An aileron servo sits inside a drone's thin left wing and has to come out for repair from below. This part closes the hole and carries the servo. Measure from the aileron's hinge line at its control horn: ahead, outboard and below, in mm.

- Recess in the wing: 18.2 to 52.3 ahead, 28.8 inboard to 9.3 outboard, its floor 4.25 below.
- Clear opening in that floor: 20.5 to 50 ahead, 22.7 inboard to 3.2 outboard.
- Screw holes for 1.7 mm screws: 35.25 ahead, at 25.3 inboard and 5.8 outboard.
- The wing's underside is about 7.4 below at the front edge and 5.8 at the back.
- Servo: case 19 x 8.5, lug holes 23.4 apart. Output axis 40 ahead, level with the hinge and parallel to it. Lugs seat 10.3 inboard, at 23.1 and 46.5 ahead.
- Its arm hangs down in the horn's plane, 1.4 thick, and swings ±35°.
- Rod force at stall: 8.3 N in the middle, 10 N at the ends of the swing.
- 100 a year.

Making the cover carry the servo means that, with the rod off, two screws free both at once. The servo lies on the cover's inner face, 4.25 mm below the hinge line, which is half its width and so puts the output level with the hinge.

Two posts, 4 mm wide and 5 thick, rise through the opening to the lugs and take thread-forming screws. The rod's force of up to 10 N works on these posts, so a solid bar 6 mm wide joins their feet. The rest is hollowed to the 0.8 mm skin inside a 1.3 mm rim.

The outside continues the wing's underside, with a 0.3 mm seam. A slot of 20 x 3 mm lets the arm swing through. The cover's own screws sit in counterbores with 1.3 mm of material under their heads.

Sintered PA12 makes posts, bar and curved skin in one piece without a mould.

CAD program (CadQuery, mm):

```python
"""Servo cover left. In the result, x runs aft from the hinge line, y up and z outboard; z = 0 is the aileron's inboard end, and the horn's plane is z = 29."""

import math
import cadquery as cq

SKIN = 0.8  # wall of wings and tail
EDGE = 0.9  # thickness of trailing edges
WING_Z = 88.5
WING_LE, WING_TE, WING_TAPER = 213, 380.8, 0.12  # the trailing edge comes forward by WING_TAPER a mm of span
WING_THICK, WING_CAMBER = 0.12, 0.02
ROOT_Y, TIP_Y = 70, 355  # seams of the panel
AILERON = ((321.3, 192), (317.8, 333))

SMALL_SERVO = dict(long=19, wide=8.5, axis=4.3, pitch=23.4)
ARM_FACES = (9.6, 11)
HORN_Y = 221
PUSHROD = 40
COVER_X, COVER_SPAN, COVER_SCREWS = (-52, -18.5), (-28.5, 9), (-25.3, 5.8)  # from the hinge, and along it from the horn
PILOT = {1.7: 1.3}  # holes for thread-forming screws


def foil_heights(share, thick):
    """Camber and half thickness of the wing section at a share of its chord."""
    camber = thick * WING_CAMBER / WING_THICK * (1 - ((share - 0.4) / (0.4 if share < 0.4 else 0.6)) ** 2)
    half = 5 * thick * (0.2969 * math.sqrt(share) - 0.126 * share - 0.3516 * share**2 + 0.2843 * share**3 - 0.1036 * share**4)
    return camber, half + EDGE / 2 * share


def wing_chord(y):
    return WING_TE - WING_TAPER * abs(y) - WING_LE


def wing_foil(y, wall=0.0):
    """The wing section at y; with a wall, the room inside it."""
    chord = wing_chord(y)
    thick = WING_THICK * chord
    end = 1.0
    while wall and foil_heights(end, thick)[1] < wall + 0.6:
        end -= 0.002

    points = []
    for step in range(-13, 14):
        share = end * (1 - math.cos(step * math.pi / 26))
        camber, half = foil_heights(share, thick)
        x = WING_LE + chord * share
        if wall:
            x += 1.5 * wall * max(1 - share / 0.3, 0) ** 2
            half -= 1.02 * wall * (math.tanh(half / (1.3 * wall)) if share < 0.3 else 1)
        points.append((x, WING_Z + camber + math.copysign(half, step)))
    return cq.Workplane("XZ", origin=(0, y, 0)).spline(points, parameters=list(range(27))).close().val()


def wing_middle(x, y):
    """Height of the wing's middle at a place."""
    chord = wing_chord(y)
    return WING_Z + foil_heights((x - WING_LE) / chord, WING_THICK * chord)[0]


# In the aileron's plane, z runs outboard along the hinge, x aft and y down
start, end = [cq.Vector(x, y, wing_middle(x, y)) for x, y in AILERON]
way = (end - start).normalized()
aileron_plane = cq.Plane(origin=start, xDir=cq.Vector(1, 0, 0) - way * way.x, normal=way)
horn_at = round((HORN_Y - start.y) / way.y, 1)

SERVO_SEAT = horn_at - sum(ARM_FACES) / 2  # the aileron servo's ears, along the hinge
COVER_Y = SMALL_SERVO["wide"] / 2  # the cover's inner face, below the hinge
COVER_SCREW_AT = [(sum(COVER_X) / 2, horn_at + along) for along in COVER_SCREWS]
COVER_HEAD_Y = COVER_Y + 1.3


def wing(wall=0.0):
    """The wing panel, or the room inside it, in the aileron's plane."""
    sections = [wing_foil(y, wall) for y in (ROOT_Y + 1.25 * wall, TIP_Y - 1.25 * wall)]
    panel = cq.Solid.makeLoft(sections, True)
    return cq.Workplane(obj=panel.moved(cq.Location(aileron_plane).inverse))


def block(x, y, z):
    """A box between the limits given for each axis."""
    return cq.Workplane("XY", origin=(x[0], y[0], z[0])).box(x[1] - x[0], y[1] - y[0], z[1] - z[0], centered=False)


def about(middle, size):
    return middle - size / 2, middle + size / 2


def servo_ears(servo):
    middle = servo["axis"] - servo["long"] / 2
    return middle - servo["pitch"] / 2, middle + servo["pitch"] / 2


def cover_zone(grow):
    span = (horn_at + COVER_SPAN[0] - grow, horn_at + COVER_SPAN[1] + grow)
    return (COVER_X[0] - grow, COVER_X[1] + grow), span


def make_servo_cover_right():
    """Under the wing. The servo lies on it, screwed to two posts. Drawn in the aileron's plane."""
    cover_x, cover_span = cover_zone(0)
    cover = wing().intersect(block(cover_x, (COVER_Y, 15), cover_span), clean=False)

    # hollow, less a rim, a bar under the servo and the screws' bosses
    room_x, room_span = cover_zone(-1.3)
    bosses = cq.Workplane("XZ").pushPoints(COVER_SCREW_AT).circle(5.6 / 2).extrude(-15)
    room = (
        wing(SKIN)
        .intersect(block(room_x, (COVER_Y - 1, 15), room_span), clean=False)
        .cut(block((-99, 0), (0, 15), (SERVO_SEAT - 5.5, SERVO_SEAT + 0.5)), clean=False)
        .cut(bosses, clean=False)
    )
    cover = cover.cut(room, clean=False)

    ears = [-PUSHROD - ear for ear in servo_ears(SMALL_SERVO)]
    for x in ears:
        cover = cover.union(block(about(x, 4), (-2.4, COVER_Y + 0.5), (SERVO_SEAT - 5, SERVO_SEAT)), clean=False)
    pilots = (
        cq.Workplane("XY", origin=(0, 0, SERVO_SEAT - 6))
        .pushPoints([(x, 0) for x in ears])
        .circle(PILOT[1.7] / 2)
        .extrude(7)
    )
    cover = cover.cut(pilots, clean=False)

    cover = cover.cut(block(about(-PUSHROD, 20), (0, 15), about(horn_at, 3)), clean=False)  # slot for the arm

    screws = cq.Workplane("XZ").pushPoints(COVER_SCREW_AT).circle(2 / 2).extrude(-15)
    heads = (
        cq.Workplane("XZ", origin=(0, COVER_HEAD_Y, 0))
        .pushPoints(COVER_SCREW_AT)
        .circle(3.8 / 2)
        .extrude(COVER_HEAD_Y - 15)
    )
    return cover.cut(screws, clean=False).cut(heads, clean=False)


result = make_servo_cover_right().mirror("XZ")
```
